Each pin of a Schuko plug or Europlug meets one of these, which passes up to 16 A from a live bar into the pin. Measured from the floor that the plug rests on, pins 4 to 4.8 mm thick reach 19 mm deep, a Europlug's are insulated for the first 10, and the bar, 5.5 wide and 1.4 thick, crosses the pin's axis with its front face at 20.1; a 2 mm rivet holds the part to the bar 11.5 mm along it from that axis. Walls stand about 4.6 mm to either side of the axis, a single 4 mm pin must be held with at least 2 N, a whole plug with two pins and two earth strips must come out with 54 N at most, and 800,000 are needed a year.

There is only 1.1 mm between pin tip and bar, so no spring fits there. I wrap the bar from behind: a U of 0.5 mm spring-hard phosphor bronze whose jaws pass both sides of the bar and close on the pin in front of it.

The noses meet the pin 11.3 mm below the floor, past a Europlug's sleeves, and stand 3 mm apart. Flared lips lead the pin in. I estimate 10 N a jaw on a 4 mm pin and 19 N on 4.8, to be tested. At a friction of 0.17 the thin pin holds 3.4 N; at 0.5 the thick one needs 19 N, so two leave 16 N for the earth strips.

The jaws narrow from 9 mm to 5.5 toward the noses, which spreads the bending. The base runs on along the bar as a low channel, 14.5 from the pin's axis, so the rivet sits clear of what flexes. A progressive die forms the part and closes the jaws last, over a mandrel.

The model, in FreeCAD:

```python
"""Pin contact. A U clip round the bar, which runs along y; the pin enters along z at the origin.

The back of its base lies on z = 0, 22 mm below the floor that the plug rests on; z runs up toward that floor.
"""

from math import copysign, cos, radians, sin, tan
import FreeCAD as App
import Part
from FreeCAD import Vector

SIDE = 44
MID = SIDE / 2
CONTACT_T, CONTACT_R = 0.5, 1
CONTACT_LEGS = [(4.35, 104), (11, -44), (2.6, 0)]  # noses 3 apart, past a Europlug's sleeves: 8 N on a pin of 3.8, 19 N on 4.8
ROOT_L, LIP_W, TAPER_Z, JAW_R = 9, 5.5, (5.4, 10.1), 6  # along the bar, each jaw narrows between these heights
RIVET_AT, CHANNEL_END = 11.5, 14.5  # the root runs on as a low channel, so the rivet sits clear of what bends
BAR_HOLE = 2.1


def left(v):
    """The direction v turned a quarter turn from x toward z."""
    return Vector(-v.z, 0, v.x)


def u_spring(legs, t, width, radius):
    """A strip bent to a symmetric U; its base lies on z = 0."""
    x, z, heading, side = 0, t / 2, 0, []
    for length, bend in legs:
        x, z = x + length * cos(radians(heading)), z + length * sin(radians(heading))
        heading += bend
        side.append((x, z))
    y = -width / 2
    points = [Vector(-x, y, z) for x, z in side[::-1]] + [Vector(x, y, z) for x, z in side]

    # up one face of the strip and back along the other
    mid_r = radius + t / 2
    at = points[0] - left((points[1] - points[0]).normalize()) * (t / 2)
    edges = []
    for path in (points, points[::-1]):
        u = (path[1] - path[0]).normalize()
        start = path[0] + left(u) * (t / 2)
        edges.append(Part.LineSegment(at, start).toShape())
        at = start
        for corner, following in zip(path[1:-1], path[2:]):
            v = (following - corner).normalize()
            turn = copysign(1, left(u).dot(v))
            centre = corner - u * (mid_r * tan(u.getAngle(v) / 2)) + left(u) * (turn * mid_r)
            r = mid_r - turn * t / 2
            a = centre - left(u) * (turn * r)
            m = centre + (corner - centre).normalize() * r
            b = centre - left(v) * (turn * r)
            edges += [Part.LineSegment(at, a).toShape(), Part.Arc(a, m, b).toShape()]
            at, u = b, v
        stop = path[-1] + left(u) * (t / 2)
        edges.append(Part.LineSegment(at, stop).toShape())
        at = stop
    return Part.Face(Part.Wire(edges)).extrude(Vector(0, width, 0))


root, lip, end, (low, high) = ROOT_L / 2, LIP_W / 2, CHANNEL_END, TAPER_Z
outline = [(-root, -1), (end, -1), (end, low), (root, low), (lip, high), (lip, MID), (-lip, MID), (-lip, high), (-root, low)]
side = Part.Face(Part.makePolygon([Vector(-MID, y, z) for y, z in outline + outline[:1]])).extrude(Vector(2 * MID, 0, 0))
jaw_edge = min(side.Edges, key=lambda e: e.CenterOfMass.distanceToPoint(Vector(0, root, low)))
side = side.makeFillet(JAW_R, [jaw_edge])

rivet_hole = Part.makeCylinder(BAR_HOLE / 2, 2 * MID, Vector(0, RIVET_AT, -MID))
contact = u_spring(CONTACT_LEGS, CONTACT_T, 2 * end, CONTACT_R).common(side).cut(rivet_hole)

result = contact
Part.show(result)
```
